A driverless indoor cart stands on four swivel castors. This part joins two of them to the frame, and one design must serve both ends. 300 are needed a year.

Datum: x from the drive axle, y from the centre line, heights from the floor.
- Castors bolt on from below at height 100: centres x = 262, y = ±160, M8 at 51.5 (x) × 61.5 (y).
- Two upright frame plates, 10 mm thick, stand on top at y = ±133, with M5 threads in their edges at x = 211 and 320. As far out as x = 191 they also run down past the bridge, with a 7 mm radius in the corner.
- Side rails hang below by M5 at x = 211, y = ±172 and ±196.
- A sheet guard sits on top by M4 at x = 303, y = ±193.
- A battery tray screws to the outer end face, at x = 335, by M5 at y = ±97.5 and height 105.
- At one end, motors reach x = 205 at this height, between y = ±35 and ±95, and move slightly.
- Load: 970 N up on one castor, whose wheel touches the floor 30 mm off its swivel axis.

The castor stands outside the frame plate, so the load bends the bridge. With the wheel swung outwards the lever is 27 + 30 = 57 mm, which makes 55 N·m.

I rout it from 10 mm 6061 plate. That thickness gives the M8 castor screws a full thread from below without a nut. They must end inside the plate, because the frame stands over the inner holes. It also takes M5 threads in the end face for the tray.

A notch back to x = 240 clears the motors by 35 mm at their ends and 10 mm at their sides. A window takes out weight between the castors. Two strips remain there, 18 and 20 mm wide. Even if they took the whole moment, the stress is 55,300 / (38 × 10² / 6) = 87 MPa, well under the alloy's yield of about 240.

All holes are symmetrical about the centre line, so the same piece turned half round serves the other end.

The model, in CadQuery:

```python
"""Castor bridge. Carries two castors; the same piece front and rear. z = 0 is its underside, 100 mm above the floor."""

import cadquery as cq

RIGHT, LEFT = -1, 1
SIDES = (RIGHT, LEFT)
PITCH = {3: 0.5, 4: 0.7, 5: 0.8, 6: 1, 8: 1.25}
CLEAR = {3: 3.4, 4: 4.5, 5: 5.5, 6: 6.6, 8: 9}
PLATE = 10  # all frame plates
INSIDE_R, WINDOW_R = 7, 15
FRAME_Y = 128
FRAME_MID = FRAME_Y + PLATE / 2
FRAME_END = 335
FRAME_FOOT = 191
BRIDGE_X, BRIDGE_Y, BRIDGE_NOTCH = FRAME_FOOT + INSIDE_R, 205, (180, 240, -105, 105)
BRIDGE_WINDOW = (258, 315, -85, 85)
BRIDGE_SCREW_X = (211, 320)
EDGE_THREAD = 12
CASTOR_X = 262
CASTOR_Y = 160
CASTOR_HOLES = (51.5, 61.5)
FLANK_SCREW_Y = (172, 196)
GUARD_Y = 193
GUARD_SCREW_X = (-303, -26)
TRAY_EAR_Y = 97.5


def both(xs, y):
    """Each x, on the right and on the left."""
    return [(x, side * y) for side in SIDES for x in xs]


def grid(size, at=(0, 0)):
    """The four corners of a rectangle."""
    return [(at[0] + x, at[1] + y) for x, y in both((-size[0] / 2, size[0] / 2), size[1] / 2)]


def tap(body, points, d, depth):
    """A blind thread, drilled three pitches deeper."""
    return (
        body.pushPoints(points).hole(d, depth)
        .pushPoints(points).hole(d - PITCH[d], depth + 3 * PITCH[d])
    )


def patch(x0, x1, y0, y1, r):
    """A rounded plate, by its edges."""
    return (
        cq.Workplane("XY")
        .center((x0 + x1) / 2, (y0 + y1) / 2)
        .rect(x1 - x0, y1 - y0)
        .extrude(PLATE)
        .edges("|Z")
        .fillet(r)
    )


bridge = (
    patch(BRIDGE_X, FRAME_END, -BRIDGE_Y, BRIDGE_Y, INSIDE_R)
    .cut(patch(*BRIDGE_NOTCH, WINDOW_R))
    .cut(patch(*BRIDGE_WINDOW, WINDOW_R))
)
bridge = (
    bridge.copyWorkplane(cq.Workplane("XY", origin=(0, 0, PLATE)))
    .pushPoints(both(BRIDGE_SCREW_X, FRAME_MID)).hole(CLEAR[5])
    .pushPoints(both([-GUARD_SCREW_X[0]], GUARD_Y)).hole(4)
    .pushPoints([p for y in FLANK_SCREW_Y for p in both(BRIDGE_SCREW_X[:1], y)]).hole(5)
    .pushPoints([p for side in SIDES for p in grid(CASTOR_HOLES, (CASTOR_X, side * CASTOR_Y))]).hole(8)
)
bridge = tap(
    bridge.copyWorkplane(cq.Workplane("YZ", origin=(FRAME_END, 0, PLATE / 2))),
    [(side * TRAY_EAR_Y, 0) for side in SIDES],
    5,
    EDGE_THREAD,
)

result = bridge
```
